An air hose and a valve cable come down from a robot's wrist into a round pan that turns with the tool. Hold their clip at the place where they drop in.

Take the tool axis and the height of the wrist's pivot as datum. The housing has an upright pad 146 mm from the axis, with two M6 threads 30 below the datum, 14 to either side of the middle. The clip hangs from a flat underside 80 below the datum, centred 222 from the axis. Its two M6 screws lie 40 apart on the radial line, with nuts on top. The pan's wall, at radius 313, turns with its rim 103 below the datum.

A snagged hose may pull down with 100 N. Crates of bread pass underneath, so nothing may flake off. 300 needed yearly.

Since paint could flake over bread, I use stainless 304 and only passivate it. An upright pad and a level clip ask for one right-angle bend, so the piece is laser-cut from 4 mm sheet with all four holes and folded once.

The upright leg is 62 mm high and the level leg 108 mm long, both 52 mm wide. The level leg ends 254 mm from the axis, inside the pan's wall, and its underside stays 23 mm above the turning rim.

With 100 N at the clip, 76 mm from the pad, the stress is 7,600 / (52 x 4² / 6) = 55 MPa, far below yield. The holes are 6.6 mm for M6. The bend has an inside radius of one thickness.

The part in CadQuery (millimetres):

```python
"""Hose bracket. The tool axis stands at x = 250, y = 0; z = 0 is the height of the wrist's pivot."""

import cadquery as cq

WRIST_OUT = 250
CLEARANCE = {3: 3.4, 4: 4.5, 5: 5.5, 6: 6.6, 8: 9, 10: 11, 12: 13.5, 16: 17.5, 20: 22, 24: 26}

BRANCH_CLIP_SPAN = 40  # between its two screws

BOWL_R = 140
HOSE_PAD_X, HOSE_PAD_SCREWS = WRIST_OUT + BOWL_R + 6, [(-14, -30), (14, -30)]

HOSE_BRACKET_T, HOSE_BRACKET_HALF, HOSE_BRACKET_Z, HOSE_BRACKET_CLIP = 4, 26, -80, 222
HOSE_BRACKET_PATH = [(HOSE_PAD_X, -18), (HOSE_PAD_X, HOSE_BRACKET_Z), (WRIST_OUT + HOSE_BRACKET_CLIP + 32, HOSE_BRACKET_Z)]

# Sheet bent at right angles along a path of its outer corners; the inner radius is one thickness.
inner_x, inner_z = HOSE_PAD_X + HOSE_BRACKET_T, HOSE_BRACKET_Z + HOSE_BRACKET_T
bracket = (
    cq.Workplane("XZ")
    .polyline([*HOSE_BRACKET_PATH, (HOSE_BRACKET_PATH[2][0], inner_z), (inner_x, inner_z), (inner_x, HOSE_BRACKET_PATH[0][1])])
    .close()
    .extrude(HOSE_BRACKET_HALF, both=True)
    .edges(cq.selectors.NearestToPointSelector((HOSE_PAD_X, 0, HOSE_BRACKET_Z)))
    .fillet(2 * HOSE_BRACKET_T)
    .edges(cq.selectors.NearestToPointSelector((inner_x, 0, inner_z)))
    .fillet(HOSE_BRACKET_T)
)

pad_holes = (
    cq.Workplane("YZ", origin=(HOSE_PAD_X, 0, 0))
    .pushPoints(HOSE_PAD_SCREWS)
    .circle(CLEARANCE[6] / 2)
    .extrude(HOSE_BRACKET_T)
)
clip_holes = (
    cq.Workplane("XY", origin=(WRIST_OUT + HOSE_BRACKET_CLIP, 0, HOSE_BRACKET_Z))
    .pushPoints([(s * BRANCH_CLIP_SPAN / 2, 0) for s in (-1, 1)])
    .circle(CLEARANCE[6] / 2)
    .extrude(HOSE_BRACKET_T)
)

result = bracket.cut(pad_holes).cut(clip_holes)
```
